This plate joins a spraying drone's front leg to the underside of its frame corner. With the arm's hinge axis as origin, x outboard and y aft, the corner offers M5 threads, 12 mm deep, at (-112, -41), (-76, -41), (-106, 44) and (-66, 42). An aluminium sleeve of 36 mm outside diameter, which holds the leg, is welded under the plate at (-41, 2.5); it leans outward by 10° and forward by 9° going down. A 2 g landing pushes up with 860 N and adds a splaying moment of 86 N m. Water must be able to drain from the corner's hollow near (-87, 0). Left and right legs together need 600 plates a year, exposed to mud and chemicals.

Welding and bending decide this plate. I cut it by laser from 10 mm 5052, which welds well, and paint it once the sleeve is on.

Beside the sleeve the plate is about 97 mm wide, so 86 N m gives 86,000 / (97 × 10² / 6) = 53 MPa. Next to a weld this alloy keeps a yield of only about 90 MPa, so much thinner sheet would not do.

The outline covers the four screws and then bulges outboard round the sleeve, with at least 4 mm of land for a 2.5 mm fillet weld. The screw holes are 5.5 mm. A 14 mm hole at (-87, 0) drains the corner.

Nothing is countersunk or stepped. The blank can be turned over before welding, and so serves both sides.

CAD program (build123d, mm):

```python
"""Front leg plate. It leaves 4 of land or more round the sleeve for a fillet weld of 2.5. The rear one holds the hinge's nut in a slot, as the leaning leg bars a spanner."""

from math import cos, radians, tan
from build123d import *

CLEAR = {3: 3.4, 4: 4.5, 5: 5.5, 6: 6.6, 8: 9.0, 10: 11.0, 12: 12.5}
RAIL_X = -87
CAP_SCREWS = [(-112, -41), (-76, -41), (-106, 44), (-66, 42)]
LEG_PLATE_T = 10
HINGE_THREAD = 12


def outline(*corners):
    """A polygon; a third number rounds that corner."""
    with BuildSketch() as shape:
        Polygon(*[c[:2] for c in corners], align=None)
        for c in corners:
            if len(c) > 2:
                fillet(shape.vertices().sort_by_distance((c[0], c[1], 0))[0], c[2])
    return shape.sketch


def corner_plate(corners, t, holes=()):
    with BuildPart() as plate:
        with BuildSketch():
            add(outline(*corners))
            with Locations(*CAP_SCREWS):
                Circle(CLEAR[5] / 2, mode=Mode.SUBTRACT)
            for x, y, d in holes:
                with Locations((x, y)):
                    Circle(d / 2, mode=Mode.SUBTRACT)
        extrude(amount=t / 2, both=True)
    return plate.part


CELL_COVER = [(-127, -50, 4), (-68, -50, 6), (-12, 6, 6), (-7, 30, 10), (-22, 44, 10), (-62, 53, 6), (-115, 53, 4), (-115, 36, 6), (-127, 12, 6)]
NUT = {4: (7, 3.2, 5), 5: (8, 4.7, 6.2), 6: (10, 5.2, 7), 8: (13, 6.8, 9.2), 12: (18, 10.8, 14.4)}  # flats, hexagon and height with insert, ISO 7040
end = 0

slot = NUT[HINGE_THREAD][0] / 2 + 0.15
flank, point = slot * tan(radians(30)) + 0.2, slot / cos(radians(30)) + 0.2
front = [(-66, -50, 6), (-24, -20, 20), (-11, 8, 14), (-32, 34, 14), (-62, 53, 6)]
rear = [(-68, -50, 6), (-20, -slot - 8, 6), (6, -slot - 8, 3), (6, -slot, 1), (-flank, -slot), (-point, 0), (-flank, slot), (6, slot, 1), (6, 24, 8), (-14, 45, 14), (-62, 53, 6)]

result = corner_plate([CELL_COVER[0], *(front, rear)[end], *CELL_COVER[-3:]], LEG_PLATE_T, [(RAIL_X, 0, 14)])
```
